This part closes the lower end of a motor drive's housing and holds its cable glands: M25, M20 and M25 to IEC 62444, centres 32 mm apart and 101 mm out from the wall. Unused holes keep rubber grommets with a groove 1.5 mm wide.

Measure out from the wall and sideways from the middle. Two cast lugs with M4 threads, 15 mm either side and 83 mm out, give the seat. The opening runs from a floor at 78 mm to the underside of a steel lid at 123 mm, between side walls 60 mm from the middle; its floor corners are rounded by 1.5 mm. The lid has a lip that passes 1.8 mm outside the seat, bent with an inner radius of 1 mm.

A hand on the open front cover can press the lid's lower edge toward the wall with up to 340 N, through the cover's two stops on the lid, 56.5 mm either side. The lid is thin there and needs support. The hall is dusty, and pipes drip. 20,000 a year.

The brief asks for a closure with three standard gland holes that also props the lid. A flat stamping of galvanised steel, 1.5 mm thick, does it. That thickness fits the grommets' grooves and leaves 0.3 mm to the lid's lip.

The plate is 119 × 44.2 mm. It starts 0.5 mm above the floor and ends 0.3 mm under the lid, but its outer corner clears the bend of the lip by only 0.01 mm. The plate must therefore be pushed toward the wall, by the 0.25 mm of play in its screw holes, before its screws are tightened. That leaves 0.17 mm at the bend, so the lid can be fitted freely but comes to rest on the plate's edge when it is pressed. With the hand in the middle, the 340 N then go into two M4 screws, 170 N each. With the hand at one side, nearly all of it comes through one stop, and the nearer screw takes up to 340 × (56.5 + 15) / 30, about 810 N; a steel M4 screw bears about 2 kN in shear. Corners of 3 mm radius clear the rounded corners of the casting.

The gland holes are 25.3 and 20.3 mm, 0.3 mm over the threads. At 32 mm pitch, 9.2 mm of steel stays between them. The screw holes, 4.5 mm, sit low between the glands, with about 10 mm or more to each gland hole.

The part in build123d (millimetres):

```python
"""Entry plate."""

from math import radians, tan
from build123d import *

SIDES = (-1, 1)
M4_CLEAR = 4.5
CAST_WALL = 3
STEP_Z = 75
FLOOR_Z = STEP_Z + CAST_WALL
ENTRY_PITCH, ENTRY_Z, GLAND_LARGE, GLAND_SMALL = 32, 101, 25.3, 20.3
ENTRY_W = 119
ENTRY_T = 1.5
ENTRY_R = 3
ENTRY_BACK = FLOOR_Z + 0.5
ENTRY_SCREW_X = 15
ENTRY_SCREW_Z = 83
LID_Z = 124
LID_T = 1
LID_PLAY = 0.3
ENTRY_FRONT = LID_Z - LID_T - LID_PLAY  # the plate backs the bend of the terminal lid's lip, under the open cover's stops


def lean(length, angle):
    return length * tan(radians(angle))


def outline(w, h, r=0, at=((0, 0),)):
    """Rectangles, rounded by r, about each of the places."""
    with BuildSketch() as sketch:
        with Locations(*at):
            if r:
                RectangleRounded(w, h, r)
            else:
                Rectangle(w, h)
    return sketch.sketch


def prism(sketch, z0, z1, draft=0, mode=Mode.ADD, r=0):
    """Extrudes a sketch from z0 to z1; it narrows by the draft on the way, and its far edges are rounded by r."""
    bodies = extrude(Plane.XY.offset(z0) * sketch, abs(z1 - z0), dir=(0, 0, z1 - z0), mode=Mode.PRIVATE).solids()
    if draft:
        foot = Plane((0, 0, z0), z_dir=(0, 0, z1 - z0))
        bodies = [body.draft(body.faces().filter_by(Plane.XY, reverse=True), foot, draft) for body in bodies]
    if r:
        bodies = [body.fillet(r, body.edges().group_by(Axis.Z)[-(z1 > z0)]) for body in bodies]
    add(bodies, mode=mode)


def pins(at, d, z0, z1, draft=0, mode=Mode.ADD, r=0):
    """Round bosses, d across at z0, which narrow by the draft toward z1; their far edges are rounded by r."""
    with BuildPart(mode=Mode.PRIVATE) as pin:
        if draft:
            Cone(d / 2, d / 2 - lean(abs(z1 - z0), draft), abs(z1 - z0))
        else:
            Cylinder(d / 2, abs(z1 - z0))
        if r:
            fillet(pin.edges().sort_by(Axis.Z)[-1], r)
    with Locations(*[Location((x, y, (z0 + z1) / 2), (0 if z1 > z0 else 180, 0, 0)) for x, y in at]):
        add(pin.part, mode=mode)


def holes(at, d, z0, z1, draft=0, r=0):
    pins(at, d, z0, z1, draft, Mode.SUBTRACT, r)


with BuildPart() as plate:
    prism(outline(ENTRY_W, ENTRY_FRONT - ENTRY_BACK, ENTRY_R, [(0, (ENTRY_FRONT + ENTRY_BACK) / 2)]), 0, ENTRY_T)
    holes([(s * ENTRY_PITCH, ENTRY_Z) for s in SIDES], GLAND_LARGE, 0, ENTRY_T)
    holes([(0, ENTRY_Z)], GLAND_SMALL, 0, ENTRY_T)
    holes([(s * ENTRY_SCREW_X, ENTRY_SCREW_Z) for s in SIDES], M4_CLEAR, 0, ENTRY_T)

result = plate.part
```
